In a direct-drive propeller motor, this shaft joins the rotating bell to two bearings. Heights run up from the lower bearing's bottom face.

**Neighbours**
- Ball bearings, 12 mm bore: 0 to 6 and 26.5 to 32.5 mm, with a spacer between their inner rings.
- Bell: 12.00 mm bore from 32.5 to 38.5, then a 17.5 mm recess up to 40.5.
- Propeller hub: lies on the bell at 40.5, 4 mm thick, 17.1 mm bore, to be centred by the shaft.
- Below: a 3.3 mm washer and an M5 × 12 countersunk screw, which must clamp washer, inner rings, spacer and bell into one stack.

**Duty**
- 95 N upward pull at 3,700 rpm. Drive torque goes from bell to hub directly.
- Wet air with pesticide. Low mass is welcome.
- 1,200 a year.

The propeller pulls the bell upward, so the shaft gets a head above it: 17 mm across, from 38.5 to 43.5 mm. The bell pushes on the head, and the end screw's washer passes the pull to the lower bearing. The same head centres the hub with 0.1 mm play and stays below the hub's top.

The journal is 11.99 mm, so the bearings slide on; clamping holds their rings. Under the head the diameter grows to 12.03 for a press fit in the bell.

The lower end stops 0.3 mm inside the bearing's face, so the washer clamps the ring and not the shaft. The M5 thread is 10 mm deep; the screw uses 8.4.

An 8.5 mm bore, 26 mm deep from the head, saves about 12 g and leaves a 1.7 mm wall.

All of it is round, so it is turned, in free-cutting 303 stainless that needs no coating on its fits.

CAD program (CadQuery, mm):

```python
"""Motor shaft; z from the motor's foot, which lies 2.5 mm above the lower bearing's bottom face."""

import cadquery as cq

LEAD_IN = 0.5
THREAD_PITCH = {3: 0.5, 4: 0.7, 5: 0.8, 6: 1}
PILOT_H = 2.5
SHAFT_D = 12
BELL_LIP_Z = 30
HEAD_D, HEAD_Z, HEAD_TOP = 17, 36, 41
SHAFT_BORE, SHAFT_BORE_L = 8.5, 26                          # the shaft is hollow from its head
SHAFT_END, END_THREAD = 0.3 - PILOT_H, 10                   # an M5 screw clamps washer, inner rings, spacer and bell against the shaft's head


def hole(z, d, depth):
    """A hole on the axis, from z up, or down if the depth is negative."""
    return cq.Workplane("XY", origin=(0, 0, z)).circle(d / 2).extrude(depth)


def blind_thread(z, d, depth):
    """Tapped hole, drilled three pitches deeper than the thread."""
    return hole(z, d, depth).union(hole(z, d - THREAD_PITCH[d], depth + 3 * THREAD_PITCH[d]))


def turned(outside):
    """A solid turned piece, from (diameter, place along the axis), running up the axis."""
    profile = outside + [(0, outside[-1][1]), (0, outside[0][1])]
    return (
        cq.Workplane("XZ")
        .polyline([(d / 2, z) for d, z in profile])
        .close()
        .revolve(360, (0, 0, 0), (0, 1, 0))
    )


C = LEAD_IN
JOURNAL = SHAFT_D - 0.01
SHAFT_SEAT = SHAFT_D + 0.03                                 # pressed into the bell, which the end screw clamps square against the head
SHAFT_OUTSIDE = [(SHAFT_D - 2 * C, SHAFT_END), (JOURNAL, SHAFT_END + C), (JOURNAL, BELL_LIP_Z), (SHAFT_SEAT, BELL_LIP_Z + C), (SHAFT_SEAT, HEAD_Z),
                 (HEAD_D, HEAD_Z), (HEAD_D, HEAD_TOP - C), (HEAD_D - 2 * C, HEAD_TOP)]

result = (
    turned(SHAFT_OUTSIDE)
    .cut(blind_thread(SHAFT_END, 5, END_THREAD))
    .cut(hole(HEAD_TOP, SHAFT_BORE, -SHAFT_BORE_L))
)
```
